Two folding blades turn on shoulder screws between a propeller's hub and this part, which closes the hub from above.

Interfaces, from the motor's axis:

- Four M3 screws, evenly spaced on an 18 mm circle, with 5.7 mm heads, pass through to the motor. They stand at 45° to the line through the two blade screws.
- Two 6 mm shoulder screws stand 28 mm to either side. Their 10 mm heads rest on top.
- Round each of them a disc spring, 12.5 mm across, presses from below with 136 N.

Each blade weighs 33 g, with its centre of mass about 130 mm from the axis. At 4,200 rpm it pulls outward with about 830 N. Slightly more than half of that comes to this part, the rest to the hub. Play at the screws would show as imbalance. We need 240 a year.

About 440 N pulls at each end. In 2.5 mm sheet the net section beside a 6 mm hole is (16 − 6) × 2.5 = 25 mm², so the stress is 18 MPa. The hole's wall sees 440 / (6 × 2.5) = 29 MPa. 6061-T6 carries both easily.

The outline follows what lies on it. A 26 mm disc in the middle holds the four screw heads. Ends of 16 mm give the 12.5 mm springs a full seat, and straight tangents join them to the disc.

A flat part like this is laser-cut. The four M3 holes have 3.4 mm clearance. The two blade holes are different, because the screws' shoulders bear in them and set the blades' position. They are drilled and reamed to 6 mm in a jig, which also holds their spacing.

The model, in CadQuery:

```python
"""Hub plate."""

import math
import cadquery as cq

M3_CLEAR = 3.4
PIN_D = 6
NECK_D = 26
HUB_PCD = 18
BLADE_PIVOT = 28
HUB_END = 16
HUB_PLATE_T = 2.5


def circle_of(pcd, count=4, start=45):
    turns = [math.radians(start + 360 * k / count) for k in range(count)]
    return [(pcd / 2 * math.cos(t), pcd / 2 * math.sin(t)) for t in turns]


def hub_outline():
    lean = math.asin((NECK_D - HUB_END) / 2 / BLADE_PIVOT)
    waist = cq.Vector(math.sin(lean), math.cos(lean)) * (NECK_D / 2)
    end = cq.Vector(BLADE_PIVOT, 0) + waist * (HUB_END / NECK_D)
    tip = BLADE_PIVOT + HUB_END / 2
    return (
        cq.Workplane("XY")
        .moveTo(waist.x, waist.y)
        .lineTo(end.x, end.y)
        .threePointArc((tip, 0), (end.x, -end.y))
        .lineTo(waist.x, -waist.y)
        .threePointArc((0, -NECK_D / 2), (-waist.x, -waist.y))
        .lineTo(-end.x, -end.y)
        .threePointArc((-tip, 0), (-end.x, end.y))
        .lineTo(-waist.x, waist.y)
        .threePointArc((0, NECK_D / 2), (waist.x, waist.y))
        .close()
    )


def make_hub_plate():
    return (
        hub_outline()
        .extrude(HUB_PLATE_T)
        .faces(">Z")
        .workplane(origin=(0, 0, 0))
        .pushPoints(circle_of(HUB_PCD))
        .hole(M3_CLEAR)
        .faces(">Z")
        .workplane(origin=(0, 0, 0))
        .pushPoints([(BLADE_PIVOT, 0), (-BLADE_PIVOT, 0)])
        .hole(PIN_D)
    )


result = make_hub_plate()
```
